A 40 mm fan is mounted behind a sheet-steel wall and needs a firm, level seat there. Take the fan's axis as datum.

The wall has a 36 mm inlet. Below, it bends into the floor with a 1 mm inner radius that begins 19.3 mm under the axis. The fan's frame is 40 mm square with a 37.5 mm bore. Two 4 mm screws pass from the wall into the frame at (±16, 16). Two pegs on the wall, 3 mm in diameter and 0.6 mm high, stand at (±16, −15.5) and carry the fan's lower side.

Hooks of the front panel reach 0.9 mm behind the wall. At least 7.5 mm to either side of the axis, they come as close as 18.4 mm above it and 18.8 mm below, and mustn't touch the fan.

There are two fans in each module, so 400,000 pieces a year. Flame-retardant, indoors.

The hooks set the thickness: 1 mm keeps the fan 0.1 mm clear of their tips and lifts its edge off the floor's bend. A soft gasket would squash under the screws and lose that gap, so I use hard V0 polycarbonate sheet.

The opening is 36 mm, like the wall's. Round it runs a 39 mm circle, which still backs the fan's frame by 0.75 mm where the bore comes closest to the edge. The corners are square ears, 40 mm wide but only 36.4 mm high, to stay clear of the hooks above and below.

Each ear is forked by a 4.2 mm slot. The upper forks pass the screws. The lower ones sit over the pegs, with 0.1 mm above them, and so carry the fan. All four are alike, so the ring can't be fitted upside down. It is die-cut from self-adhesive sheet and stuck to the fan.

The model, in CadQuery:

```python
"""Fan ring."""

import cadquery as cq

FAN = 40
FAN_HOLES = 32
INLET_D, RING_D, RING_T, RING_H = 36, 39, 1, 36.4  # a hard ring keeps each fan off the front bend and the bezel's hooks
FAN_CLEAR = 4.2


def fan_ring_outline():
    """Round, with square ears that are forked for the screws and the front wall's pegs."""
    return (
        cq.Sketch()
        .circle(RING_D / 2)
        .rect(FAN, RING_H)
        .rarray(FAN_HOLES, FAN_HOLES + 4, 2, 2)
        .slot(4, FAN_CLEAR, angle=90, mode="s")
        .reset()
        .clean()
    )


result = (
    cq.Workplane("XY")
    .placeSketch(fan_ring_outline())
    .extrude(RING_T)
    .faces(">Z")
    .workplane(origin=(0, 0, 0))
    .hole(INLET_D)
)
```
